Two equal gears with 24 teeth of module 3 turn a robot wrist's drive through 90°; this one sits on the incoming shaft. Distances count back from the point where the axes cross. The shaft is a Ø35 tube. A bearing's inner ring ends at 69 mm, followed by a 1 mm shim, and a circlip sits at 38 mm, in front of a second 1 mm shim.

The tube's bore is 26 mm, but from 45 mm to its front end it widens to 28 mm for another bearing, which leaves a thin wall. The housing round the gear is bored to 80 mm. Torque reverses and peaks at 24 N m, and there must be no play on the shaft. The gear runs in grease. Each robot has one, so 400 a year.

At the middle of the teeth, 32 mm from the axis, 24 N m makes about 750 N. On 11 mm wide teeth that bends the root by roughly 75 MPa, which case-hardened 16MnCr5 carries easily. The teeth are milled with stock, hardened, and lapped together with the mate.

The tube's wall decides the hub. Over the inner bearing it is 3.5 mm thick, and a keyway 3.1 mm deep would almost cut through. The Ø48 hub therefore runs back to 68 mm, and the low 8 x 5 x 20 key lies from 67 to 47 mm, behind that bearing.

The bore is ground 0.03 mm under the shaft and pressed on, so reversing torque finds no play; the key helps at the peaks. A recess in the front leaves room for shim and circlip. Over its teeth the gear is Ø76, 2 mm clear of the housing all round.

CAD program (build123d, mm):

```python
"""J5 shaft mitre."""

import math
from typing import NamedTuple
from build123d import *

DRAFT = 1.5
GRIP = 0.03  # on the diameter of a press fit
SMALL_GRIP = 0.02  # the same on a shaft under 20
LEAD_IN = 0.5


def top(z, x=0, y=0):
    return Plane((x, y, z), (1, 0, 0), (0, 0, 1))


def polar(r, angle):
    return r * math.cos(math.radians(angle)), r * math.sin(math.radians(angle))


def outline_of(face, points):
    """A closed sketch through (x, y) or (x, y, corner radius)."""
    with BuildSketch(face) as sketch:
        flat = [p[:2] for p in points]
        turning = sum(a[0] * b[1] - b[0] * a[1] for a, b in zip(flat, flat[1:] + flat[:1]))
        Polygon(*(flat if turning > 0 else flat[::-1]), align=None)
        for p in points:
            if len(p) > 2:
                fillet(sketch.vertices().sort_by_distance((*p[:2], 0))[0], p[2])
    return sketch.sketch


def block(sketch, height, edge=0, draft=DRAFT):
    """A sketch drawn up with draft, its far edge rounded."""
    face = sketch.face() if height > 0 else -sketch.face()
    with BuildPart() as solid:
        extrude(face, amount=abs(height), taper=draft)
        if edge:
            fillet(solid.faces().sort_by(Axis((0, 0, 0), face.normal_at()))[-1].edges(), edge)
    return solid.part


def box_of(face, w, h, corner=0):
    with BuildSketch(face) as sketch:
        RectangleRounded(w, h, corner) if corner else Rectangle(w, h)
    return sketch.sketch


def spun(face, points):
    """A body of revolution about a face's normal, through (radius, height) or (radius, height, corner radius)."""
    with BuildPart() as solid:
        revolve(outline_of(Plane(face.origin, face.x_dir, -face.y_dir), points), Axis(face.origin, face.z_dir))
    return solid.part


J5_HEAD_BEARING = (35, 55, 10)
J5_HEAD_X = -69


class Turned(NamedTuple):
    """The outside and the bore as (radius, height), both rising; grooves as (diameter, from, to)."""

    outside: list
    bore: list = []
    grooves: list = []

    def section(self):
        """The half section, anticlockwise, with a lead-in on each square outside corner."""
        bore = self.bore or [(0, self.outside[0][1]), (0, self.outside[-1][1])]
        loop = [Vector(p) for p in self.outside + bore[::-1]]
        loop = [p for p, following in zip(loop, loop[1:] + loop[:1]) if (following - p).length > 1e-6]
        section = []
        for before, p, after in zip(loop[-1:] + loop, loop, loop[1:] + loop[:1]):
            come, go = (p - before).normalized(), (after - p).normalized()
            square = come.cross(go).Z > 0.999 and come.X * come.Y == 0
            if p.X and square and min((p - before).length, (after - p).length) > 1.5 * LEAD_IN:
                section += [p - come * LEAD_IN, p + go * LEAD_IN]
            else:
                section.append(p)
        return [(round(p.X, 4), round(p.Y, 4)) for p in section]


def stepped(start, *steps):
    """A contour from `start`, in which each (diameter, height) runs on to that height."""
    heights = [start] + [to for _, to in steps]
    return [(d / 2, z) for (d, to), since in zip(steps, heights) for z in (since, to)]


def turn(shape):
    """Adds a turned shape to the part that is being built."""
    add(spun(top(0), shape.section()))
    for d, low, high in shape.grooves:
        add(ring(d, d + 20, low, high), mode=Mode.SUBTRACT)


def ring(inner, outer, low, high):
    return spun(top(0), stepped(low, (outer, high)) + stepped(high, (inner, low)))


class Key(NamedTuple):  # DIN 6885 A
    width: float
    height: float
    length: float
    in_shaft: float
    in_hub: float


TUBE_KEY = Key(8, 5, 20, 3.1, 2)
SHIM_T = 1  # DIN 988; each mitre gear's is chosen by measure, to set its backlash. A J5 mitre has a second under its circlip, and the two always add up to 2


def broach(key, bore, low, high):
    """Takes a hub's keyway out of the part that is being built."""
    add(block(box_of(top(low, (bore / 2 + key.in_hub) / 2), bore / 2 + key.in_hub, key.width), high - low, draft=0), mode=Mode.SUBTRACT)


PRESSURE_ANGLE, BACKLASH = 20, 0.05  # backlash of each gear, in modules


def gap_flank(module, teeth):
    """Root, foot, middle and tip of one flank of a gap that lies on +x."""
    pitch, alpha = module * teeth / 2, math.radians(PRESSURE_ANGLE)
    base, root, tip = pitch * math.cos(alpha), pitch - 1.25 * module, pitch + 1.05 * module

    def half_gap(r):
        pressure = math.acos(min(1, base / r))
        return math.degrees((math.pi / 2 + BACKLASH) / teeth + math.tan(pressure) - pressure - math.tan(alpha) + alpha)

    foot = max(root + 0.35 * module, base)
    return [polar(root, half_gap(foot) - math.degrees(0.36 * module / root)), *(polar(r, half_gap(r)) for r in (foot, (foot + tip) / 2, tip))]


def gap_of(face, module, teeth):
    upper = gap_flank(module, teeth)
    lower = [(x, -y) for x, y in upper]
    with BuildSketch(face) as gap:
        with BuildLine():
            for root, *flank in (upper, lower):
                curve = ThreePointArc(*flank)
                TangentArc(flank[0], root, tangent=-(curve % 0))
            Line(upper[0], lower[0])
            Polyline(upper[-1], (upper[-1][0] + module, 0), lower[-1])
        make_face()
    return gap.sketch


class Mitre(NamedTuple):
    teeth: int
    face: float
    shaft: float
    front: float
    back: float
    hub: float
    seat: float
    key: Key

    @property
    def bore(self):
        return self.shaft - (GRIP if self.shaft > 20 else SMALL_GRIP)

    @property
    def shim(self):
        return self.seat - SHIM_T

    @property
    def circlip(self):
        return self.front + SHIM_T


MITRE_MODULE = 3
SHAFT_MITRE = Mitre(24, 11, J5_HEAD_BEARING[0], -39, -44, 48, J5_HEAD_X + SHIM_T, TUBE_KEY)  # its long hub takes the key back past the bearing inside the tube


def mitre_toe(mitre):
    """The teeth's size at their inner end, as a part of that at the outer."""
    return 1 - mitre.face / (MITRE_MODULE * mitre.teeth / math.sqrt(2))


def mitre_blank(mitre):
    pitch, rise = MITRE_MODULE * mitre.teeth / 2, MITRE_MODULE / math.sqrt(2)
    heel = (pitch + rise, rise - pitch)
    toe = tuple(mitre_toe(mitre) * size for size in heel)
    dish = max(mitre.front, toe[1] - 5)
    rim = toe[0] - toe[1] + dish
    bore = [*stepped(mitre.seat, (mitre.bore, mitre.front)), (rim, mitre.front), (rim, dish), toe]
    return Turned([*stepped(mitre.seat, (mitre.hub, mitre.back)), (2 * pitch + mitre.back, mitre.back), heel, toe], bore)


def mitre_section(mitre, size):
    """The plane in which a gap of that size has the form of a spur gear's."""
    return Plane((0, 0, -MITRE_MODULE * mitre.teeth * size), (1, 0, 1), (1, 0, -1))


mitre = SHAFT_MITRE

with BuildPart() as gap:
    loft([gap_of(mitre_section(mitre, size), MITRE_MODULE * size, mitre.teeth * math.sqrt(2)) for size in (mitre_toe(mitre) - 0.04, 1.05)], ruled=True)
with BuildPart() as piece:
    turn(mitre_blank(mitre))
    with PolarLocations(0, mitre.teeth, 180 / mitre.teeth):
        add(gap.part, mode=Mode.SUBTRACT)
    broach(mitre.key, mitre.bore, mitre.seat, mitre.front)

result = piece.part
```
